Three of these blades make a 94 mm propeller that turns anticlockwise, seen from above, at up to 21,000 rpm and then lifts 2.1 N. Each swings 60° either way on an upright 1.5 mm pin, 3.9 mm from the shaft, with a bonded brass bush of 2 mm outside diameter between pin and blade. The hub leaves a gap 3.9 mm high for the root, including a 0.5 mm felt washer that should be squeezed by 0.1 mm. Ribs stand on both sides, their faces 2.8 mm from the pin's axis. The hub ends 1.6 mm beyond the pin. Mass matters twice, for the aircraft's 250 g limit and for the pull on the pin: a 0.32 g blade pulls with about 31 N. Dealers stock them as spares; production alone takes 600 a year.

Pull grows with mass, so I want a light, stiff material with its fibres along the blade. Thin birch veneers, glued and routed, give that.

The root is a round eye, 4.6 mm across and 3.5 mm high. It fills the gap with the felt squeezed by a fifth, and runs 0.5 mm clear of the ribs. Round the 2.05 mm hole remain (4.6 − 2.05) × 3.5 = 8.9 mm² of wood, so 31 N is 3.5 MPa.

Just outside the hub the section turns from the flat root into a cambered blade. It is widest, 13 mm, at 13 mm from the pin, where it is set at 31° and 1.5 mm thick. From there it narrows to a 3.4 mm tip, 0.7 mm thick at 15°. The angle falls because the outer part moves faster: 22° at 30 mm from the shaft is a pitch of 2π × 30 × tan 22° = 76 mm. The tip also rises by almost 3 mm.

The part in build123d (millimetres):

```python
"""Blade CCW."""

import math
from build123d import *

PROP_D = 94
BLADE_PIN_R = 3.9
EYE_D = 4.6
EYE_T = 3.5
EYE_HOLE = 2.05
BLADE_L = PROP_D / 2 - BLADE_PIN_R
BLADE_ROWS = [  # from the pin: span, chord, thickness, pitch angle, sweep, rise, camber
    (0, 4.3, 3.3, 0, 0, 0, 0), (1.8, 4.4, 3.1, 3, 0, 0, 0), (3.5, 4.9, 2.7, 11, 0, 0.1, 0), (5.5, 8.2, 2.1, 24, 0, 0.5, 0.1),
    (8.5, 11.6, 1.7, 31, 0, 1.1, 0.3), (13, 13, 1.5, 31, -0.2, 1.5, 0.5), (19, 12.3, 1.3, 27, -0.3, 1.9, 0.5),
    (26, 10.2, 1.15, 22, 0, 2.2, 0.4), (32, 8.2, 1, 19, 0.2, 2.5, 0.3), (38, 6.2, 0.9, 17, 0.3, 2.7, 0.2),
    (41, 5, 0.8, 16, 0.1, 2.8, 0.15), (BLADE_L, 3.4, 0.7, 15, -0.4, 2.7, 0)]


def aerofoil(span, chord, thick, angle, sweep, rise, camber):
    """One section of the anticlockwise blade, as back and face; its leading edge is at +y."""
    sides = []
    for side in (1, -1):
        turns = [(side * math.cos(k * math.pi / 8), side * math.sin(k * math.pi / 8)) for k in range(9)]
        points = [Vector(span, chord / 2 * c, thick / 2 * s * (1 + 0.4 * camber * c) + camber * (s * s - 0.5)) for c, s in turns]
        ways = [Vector(0, 0, way * side * thick * math.pi / 16).rotate(Axis.X, angle) for way in (1, -1)]
        sides.append(Edge.make_spline([q.rotate(Axis.X, angle) + Vector(0, sweep, rise) for q in points], ways, parameters=list(range(9)), scale=False))
    return Face(Wire(sides))


hand = 1

with BuildPart() as p:
    loft([aerofoil(*row) for row in BLADE_ROWS])
    Cylinder(EYE_D / 2, EYE_T)
    Hole(EYE_HOLE / 2)
    if hand < 0:
        mirror(about=Plane.XZ, mode=Mode.REPLACE)

result = p.part
```
